The upper link of our rig's leg is a rectangular steel tube, 120 × 80 outside with a 4 mm wall and inside corners of 4 mm radius. It is open at both ends. When the foot catches sideways on rock, about 3.2 kN m twists the tube, and an open end tends to lean over into a diamond. Give me something for each end that stops this.

Whatever you add must stay at least 5 mm inside the tube's end. Other plates are welded along the tube's outer sides, so nothing may stand out there. The leg lives in rain and mud and gets painted after welding. Water must not stay in the tube, whichever way the leg is folded. 160 a year.

A thin plate is very stiff in its own plane, so a flat diaphragm keeps the section rectangular for little weight. It is S355, cut by laser to 110 × 70, and welded to all four walls. The inside of the tube is nominally 112 × 72, but the tube's sides may be 1 mm under size and its wall 0.4 mm over, which leaves only 110.2 × 70.2, so many plates of the full size would not go in. The plate is centred in the tube, and the weld bridges the gap: 1 mm at each wall of a nominal tube, and 1.9 mm in the widest. Any seam bead inside the tube is ground off where the plate sits.

The twist runs round the tube as a shear flow of 3,200,000 / (2 × 116 × 76) = 181 N/mm. If all of it crossed into the plate, each short side would take 181 × 76 = 13,800 N over the 50 mm between its cut corners. There 3 mm would see 92 MPa, and S355 yields in shear at about 205 MPa, so 3 mm is enough.

The corners are cut off by 10 × 10. That clears the tube's 4 mm inside radius and leaves a small opening in each corner. Welding gas gets out through them, and with an opening in every corner, one of them is always at the lowest point to drain the tube.

The model, in OpenSCAD:

```openscad
// Thigh cap. It keeps the tube square when a side load on the foot twists the thigh; the cut corners vent and drain the box.
// The origin is on the tube's axis, in the plate's outer face, which lies at least 5 mm inside the tube's end; z points into the tube.

$fn = 96;

THIGH_W = 120;
THIGH_H = 80;
THIGH_WALL = 4;
THIGH_CAP_T = 3;
THIGH_CAP_CORNER = 10;
THIGH_CAP_PLAY = 1;  // at each wall, for a tube that is rolled small or thick

x = THIGH_W / 2 - THIGH_WALL - THIGH_CAP_PLAY;
y = THIGH_H / 2 - THIGH_WALL - THIGH_CAP_PLAY;

linear_extrude(THIGH_CAP_T)
    polygon([
        [x - THIGH_CAP_CORNER, -y],
        [x, THIGH_CAP_CORNER - y],
        [x, y - THIGH_CAP_CORNER],
        [x - THIGH_CAP_CORNER, y],
        [THIGH_CAP_CORNER - x, y],
        [-x, y - THIGH_CAP_CORNER],
        [-x, THIGH_CAP_CORNER - y],
        [THIGH_CAP_CORNER - x, -y]
    ]);
```
